A gas-loaded cylinder balances a robot's arm by pulling on this pin, which sticks out of an ear on the link arm.

Datum: outer end of the ear's bore; z outward, so the cylinder lies at negative z.
- Ear: bore 42 H7, from z = -61 to 0, opening into a 58 mm counterbore, 17 mm deep.
- Cylinder eye: 50 mm wide, centred at z = -88, with two needle bearings that run directly on a 40 mm pin, and a seal on each side.
- The pin goes in from the counterbore and must not work loose.
- A cap behind the eye, at z = -114, is held by an M10 screw from the counterbore's side.
- Pull: 29 to 54 kN, across the pin, while the eye swings.
- Make 800 a year.

Needles running on the pin need a hard, ground track, so it is 100Cr6, induction-hardened along its whole shank.

The pull acts 27 mm outside the ear: 54 kN × 27 mm = 1,460 N m. The 40 mm shank with its 11 mm bore takes that at about 230 MPa. A 30 mm pin would see some 560.

The length in the ear is 42.07 mm across, 0.07 more than the bore. With u6 in H7 the overlap may reach 0.086 mm, and liquid nitrogen takes only some 0.08 off the pin, so cold alone may not get it in. The ear is therefore warmed to 120 °C as well, which opens its bore by about 0.045 and leaves the tightest pair some 0.04 of room. The chilled pin is pushed in at once and grips as both return to room temperature, so no loose fit can hammer under the changing pull. The running length is 39.96 mm and slips through the larger bore without being scraped.

A head 56 mm across and 6 thick stops the pin at its depth inside the counterbore. The bore through the middle carries the M10 screw to the cap, which leaves the eye about 3 mm of side play in all.

The part in CadQuery (millimetres):

```python
"""Crank pin."""

import cadquery as cq

LEAD_IN = 0.5
PLAY = 0.04  # off a shaft or spigot that slips in
CLEARANCE = {3: 3.4, 4: 4.5, 5: 5.5, 6: 6.6, 8: 9, 10: 11, 12: 13.5, 16: 17.5, 24: 26}

PIN_D, PIN_DEPTH = 40, 62  # of the counterbalance's pins
EAR_X0 = 284
EAR_BOSS = 4
PIN_SEAT_X = 341
EAR_BORE, SHRUNK = 42, 0.07  # the counterbalance's front pin is chilled and shrunk in (u6 in H7)
EYE_WIDTH = 50
PIN_LENGTH, PIN_HEAD = PIN_DEPTH + EYE_WIDTH + 2, 6
HEAD_D = 56
EAR_DEPTH = PIN_SEAT_X - EAR_X0 + EAR_BOSS

shank = (
    cq.Workplane("XY", origin=(0, 0, -PIN_LENGTH))
    .circle((PIN_D - PLAY) / 2)
    .extrude(PIN_LENGTH - EAR_DEPTH)
    .faces("<Z").edges().chamfer(LEAD_IN)
)
seat = (
    cq.Workplane("XY", origin=(0, 0, -EAR_DEPTH))
    .circle((EAR_BORE + SHRUNK) / 2)
    .extrude(EAR_DEPTH)
    .faces("<Z").edges().chamfer(LEAD_IN)
)
head = (
    cq.Workplane("XY")
    .circle(HEAD_D / 2)
    .extrude(PIN_HEAD)
    .faces("<Z or >Z").edges().chamfer(LEAD_IN)
)

result = (
    shank.union(seat).union(head)
    .faces(">Z").workplane(origin=(0, 0, PIN_HEAD))
    .hole(CLEARANCE[10])
)
```
